This is the upper surface of the right outer wing panel of a 25 kg unmanned aircraft.

- Datum: the leading edge at the panel's root.
- Planform: chord 260 mm at the root and 163 mm at 1,655 mm span, with the 30% chord line straight.
- The surface rises to 10% of the chord above the chord plane, at 30% of the chord.
- It meets the lower skin on the chord plane, at the leading and trailing edges. A boom pylon closes the root and a cap closes the tip.
- Ribs and rows of webs support it from inside; the rows are at most 45 mm apart, but up to 75 mm beside a servo, between 560 and 790 mm from the root. They end at the last rib, 1,570 mm from the root; from there the skin spans 69 mm to the tip cap's plug.
- The aileron servo hangs on this skin alone. Its frame, 36 mm along the span and 48 mm along the chord, is bonded inside, about 640 mm from the root. The servo gives 1.1 N m at its peak, on an arm of 18 mm, and its pushrod runs 32 mm below the skin.
- An aileron 710 mm long lies between 310 and 1,020 mm from the root. Its hinge line runs 52 mm ahead of the trailing edge, and it swings ±20°.
- Load: 1 kPa on average in the worst gust, perhaps twice that locally.
- Stands in full sun and light rain.
- Tooling must pay at 60 a year.

A shell with this double taper needs either a mould for laminate or a forming tool. At 60 a year, one tool and heated sheet cost far less labour than lay-up, so the skin is vacuum-formed from ASA, which stands sunlight. The price is mass: about 0.33 m² × 1.07 kg = 0.35 kg.

The wall is 1.0 mm. Between webs 45 mm apart, 2 kPa bends it to 0.002 × 45² / (2 × 1²) = 2 MPa, so the air load is no issue for strength. The close webs are there to stop buckling. Beside the servo the 75 mm gap gives about 6 MPa, and the sheet will buckle there first.

The servo itself strains the wall far more. At its peak it pulls with 1,100 / 18 = 61 N, and 61 × 32 = 1,950 N mm tilts its frame between webs that are 74 mm apart there. Each web holds against that with 1,950 / 74 = 26.4 N. At the frame's front edge, 19 mm from the web, this bends the sheet with 26.4 × 19 = 500 N mm. Spread over 36 + 2 × 19 = 74 mm, that is 6 × 500 / (74 × 1²) = 41 MPa in a single sheet, about where ASA yields. That would leave no margin, so a second 1.0 mm sheet of ASA, 80 mm along the span and about 70 mm along the chord, is solvent-welded inside, between the two webs. At 2 mm the stress falls to 41 / 4 = 10 MPa. The second sheet stops 1 mm short of each web, where the bending has nearly run out, and adds 6 g. The servo's frame is bonded to it, so the frame's designer is asked to cut its top 1 mm lower.

The part ends on the chord plane, where the nose surface stands upright. There is no undercut and it lifts off the tool. Its edge stops 0.09 mm short of the plane, for half of the bond line.

One routed opening, 713 mm long, starts at the hinge line and runs out through the trailing edge. It leaves 1.5 mm at each end of the aileron, and its corners have a 2.5 mm radius.

The part in CadQuery (millimetres):

```python
"""Right upper skin."""

import math
import cadquery as cq

SEAM = 0.09  # half the bond line between two skins
WING_ARCS = ((0.02, 0.03), (0.035, 0.1), (0.09, 0.3), (0.25, 0.75), (0.68, 5.1))
CHORD, TIP_CHORD = 260, 163
WING_SKIN = 1.0
PANEL_SPAN = 1655
SPAR_AT = 0.3  # of the chord
AILERON_FROM, AILERON_TO, FLAP_CHORD = 310, 1020, 52
AILERON_Z = 3.7
PANEL_PLAN = (CHORD, TIP_CHORD, PANEL_SPAN, SPAR_AT * (CHORD - TIP_CHORD))
HINGE_SWEEP = math.degrees(math.atan((1 - SPAR_AT) * (CHORD - TIP_CHORD) / PANEL_SPAN))
DOUBLER_T = 1.0  # a second sheet, which takes the servo's pull
DOUBLER = ((599, -159.4), (679, -157.7), (679, -88.5), (599, -88.5))  # its corners (x, y), 1 clear of the webs


def turned(v, axis, turn, centre=(0, 0, 0)):
    """The vector v turned about an axis, then moved by centre."""
    return cq.Vector((cq.Location(centre, axis, turn) * cq.Location(v)).toTuple()[0])


def half_foil(arcs, plan, inset, x0, x1, seam=0):
    """The upper half of a lifting surface from x0 to x1, inset from its outside. Each arc is a strip of a cone."""
    chord, tip, span, sweep = plan
    along = cq.Vector(span, -sweep, 0)
    shrink, along = (chord - tip) / along.Length, along.normalized()
    nose, out, strips = cq.Vector(0, 0, 0), cq.Vector(0, 0, 1).cross(along), []
    for length, radius in arcs:
        centre = nose - out * (radius * chord)
        axis = along + out * (radius * shrink)
        turn = math.degrees(length / radius * math.hypot(1, radius * shrink))
        a, b, deep = x0 - 60, x1 + 60, min(radius, 0.2)
        corners = ((a, inset), (b, inset), (b, deep * (chord - shrink * b)), (a, deep * (chord - shrink * a)))
        profile = cq.Wire.makePolygon([nose + along * t - out * d for t, d in corners], close=True)
        strips.append(cq.Solid.revolve(cq.Face.makeFromWires(profile), turn, centre, centre + axis))
        nose = turned(nose - centre, axis, turn, centre)
        along, out = turned(along, axis, turn), turned(out, axis, turn)
    ends = []
    for x in (x0, x1):
        edge = trailing_edge(plan, x) + inset * math.sqrt(2)
        points = [(x, 20, seam), (x, edge + seam, seam), (x, edge + 50, 50), (x, 20, 50)]
        ends.append(cq.Wire.makePolygon(points, close=True))
    return cq.Workplane(obj=strips[0].fuse(*strips[1:]).intersect(cq.Solid.makeLoft(ends, True)))


def trailing_edge(plan, x):
    chord, tip, span, sweep = plan
    return -chord + (chord - tip - sweep) * x / span


AILERON_X, AILERON_L = (AILERON_FROM + AILERON_TO) / 2, AILERON_TO - AILERON_FROM
AILERON = cq.Location(
    (AILERON_X, trailing_edge(PANEL_PLAN, AILERON_X) + FLAP_CHORD, AILERON_Z), (0, 0, 1), HINGE_SWEEP
)  # on the panel


def skin(arcs, plan, wall, x0, x1):
    return half_foil(arcs, plan, 0, x0, x1, SEAM).cut(half_foil(arcs, plan, wall, x0 - 5, x1 + 5))


def aileron_window():
    return (
        cq.Workplane(cq.Plane(AILERON))
        .center(0, -50)
        .box(AILERON_L + 3, 100, 120)
        .edges("|Z")
        .fillet(2.5)
    )


def doubler():
    """The second sheet, welded inside the upper skin over the servo's frame. It is drawn from the middle of the skin's wall, so that the two fuse."""
    x0, x1 = DOUBLER[0][0] - 5, DOUBLER[1][0] + 5
    outline = cq.Workplane("XY").polyline(DOUBLER).close().extrude(60, both=True)
    return (
        half_foil(WING_ARCS, PANEL_PLAN, WING_SKIN / 2, x0, x1, SEAM)
        .cut(half_foil(WING_ARCS, PANEL_PLAN, WING_SKIN + DOUBLER_T, x0 - 5, x1 + 5))
        .intersect(outline)
    )


result = (
    skin(WING_ARCS, PANEL_PLAN, WING_SKIN, SEAM, PANEL_SPAN - SEAM)
    .union(doubler())
    .cut(aileron_window())
)
```
